The sword of a toy knight has a clear blue blade, and the round guard below it carries a jewel on each face that should look like the same stuff. The jewel sits in a flat-bottomed round recess, 8.1 mm wide and 0.5 mm deep, in painted ABS. Nothing limits how far it stands out, but children of three handle the sword, so it must not catch, have an edge or be easy to prise off. It bears no load apart from knocks. With two to a sword, that makes 120,000 a year.

Tinted PC, as in a clear toy blade, gives the same colour and depth and does not chip when the sword is dropped.

The jewel is a small button with a flat back, for an even film of cement on the recess's floor, which is left unpainted. It is just under 8 mm across, so it drops into the 8.1 mm recess with a thin gap for the cement.

Its side rises 0.6 mm with 2 degrees of draft, more than the recess is deep, and a small round and a shallow dome bring the height to 1.8 mm. About 1.3 mm stands out of the guard: enough to catch the light, but with too little side showing for a fingernail to get under.

The round has a radius of 0.3 mm. Without it, the dome would meet the side in a plain corner of about 120 degrees, 0.3 mm above the guard's face, and that is an edge. The round begins just above the guard's face, so the recess still holds the jewel by its straight side.

It is solid. At this thickness it cools without a visible sink, and a hollow would show through the tint.

CAD program (CadQuery, mm):

```python
"""Hilt gem."""

import math
import cadquery as cq

SHELL_DRAFT = 2
GEM_D = 8
EDGE_R = 0.3  # leaves no edge between side and dome


def tan(degrees):
    return math.tan(math.radians(degrees))


def button(d, h0, h1, h2):
    """A drafted peg up to h1, domed to h2."""
    r, rise = d / 2, h2 - h1
    sphere = (r * r + rise * rise) / (2 * rise)
    crown = (r / 2, h2 - sphere + math.sqrt(sphere**2 - r * r / 4))
    return (
        cq.Workplane("XZ")
        .moveTo(0, h2)
        .lineTo(0, h0)
        .lineTo(r + (h1 - h0) * tan(SHELL_DRAFT), h0)
        .lineTo(r, h1)
        .threePointArc(crown, (0, h2))
        .close()
        .revolve(360, (0, 0), (0, 1))
    )


gem = button(GEM_D - 0.1, 0, 0.8, 1.8)
gem = gem.edges(cq.selectors.BoxSelector((-1, -1, 0.7), (1, 1, 0.9))).fillet(EDGE_R)  # the corner at 0.8

result = gem
```
